At the far end of a linear axis a free-running wheel turns the drive belt back. The belt has round teeth at 5 mm pitch and is 25 mm wide, and its two runs must lie 38.2 mm apart at the pitch line. The wheel runs on two sealed bearings, 10 x 26 x 8 mm, on a fixed axle, between fork arms 34.3 mm apart with a 1 mm shim at each side. A side flange, 1.5 mm thick with a 31.3 mm bore, must be held at each end of the teeth. The belt pulls with up to 1.3 kN at 750 rpm; 600 wheels are needed a year.

Runs 38.2 mm apart at 5 mm pitch mean 24 teeth: 24 × 5 / π = 38.2. Toothed 6061-T6 bar comes with that section, so the wheel is sawn off and turned, with no tooth cutting.

It is 32 mm long, which with two shims leaves 0.3 mm in the fork. The teeth take 27 mm. At each end a 31 mm spigot carries a flange, and its edge is rolled out to 32.9 mm to hold it.

The outer rings turn under a steady pull and would creep in a loose bore, so the bore is 25.985 mm and they are pressed in. It runs straight through and is cut in one chucking, which keeps both seats in line. Two grooves, 27.2 mm across and 1.3 wide, take circlips as inner shoulders. Each bearing then ends level with the wheel's face. Under the tooth roots 2.8 mm of wall remains at the grooves.

CAD program (CadQuery, mm):

```python
"""Idler pulley."""

import math
import cadquery as cq

LEAD_IN = 0.5
BELT_PITCH = 5
BELT_PLD = 0.57
TOOTH_FLANK = 0.6
PULLEY_TEETH, PULLEY_FACE, PULLEY_L, GROOVE_W = 24, 27, 32, 3.1
PULLEY_R = PULLEY_TEETH * BELT_PITCH / (2 * math.pi)
PULLEY_OD = 2 * (PULLEY_R - BELT_PLD)
FLANGE_T = 1.5
SPIGOT_D, RIM_D, RIM_T = 31, 32.9, 0.5  # the rim is rolled over the flange
BEARING_6000 = (10, 26, 8)
IDLER_BORE, IDLER_SHOULDER = BEARING_6000[1] - 0.015, PULLEY_L / 2 - BEARING_6000[2]
BORE_GROOVE_D = 27.2
BORE_GROOVE_W = 1.3
SIDES = (-1, 1)


def pulley_teeth():
    """The toothed bar; one groove lies on +x."""
    grooves = (
        cq.Workplane("XY")
        .polarArray(PULLEY_OD / 2, 0, 360, PULLEY_TEETH)
        .slot2D(2 * TOOTH_FLANK + GROOVE_W, GROOVE_W)
        .extrude(PULLEY_FACE, both=True)
    )
    return (
        cq.Workplane("XY")
        .circle(PULLEY_OD / 2)
        .extrude(PULLEY_FACE / 2, both=True)
        .cut(grooves)
        .edges("|Z")
        .filter(lambda e: math.hypot(e.Center().x, e.Center().y) > PULLEY_OD / 2 - 0.01)
        .fillet(0.4)
    )


def pulley(bore, staked):
    """Teeth between two spigots; when staked, the spigots' edges are rolled out over the flanges."""
    end, seat = PULLEY_L / 2, PULLEY_FACE / 2 + FLANGE_T
    rim = [(SPIGOT_D / 2, seat), (RIM_D / 2, seat), (RIM_D / 2, seat + RIM_T), (SPIGOT_D / 2 - 1, seat + RIM_T), (SPIGOT_D / 2 - 1, end)]
    half = (rim if staked else [(SPIGOT_D / 2, end)]) + [(bore / 2 + LEAD_IN, end), (bore / 2, end - LEAD_IN)]
    spigots = (
        cq.Workplane("XZ")
        .polyline(half + [(r, -z) for r, z in reversed(half)])
        .close()
        .revolve(360, (0, 0, 0), (0, 1, 0))
    )
    return pulley_teeth().faces(">Z").workplane().hole(bore).union(spigots)


staked = True

wheel = pulley(IDLER_BORE, staked)
for s in SIDES:
    wheel = wheel.cut(
        cq.Workplane("XY", origin=(0, 0, s * (IDLER_SHOULDER - BORE_GROOVE_W / 2)))
        .circle(BORE_GROOVE_D / 2)
        .extrude(BORE_GROOVE_W / 2, both=True)
    )

result = wheel
```
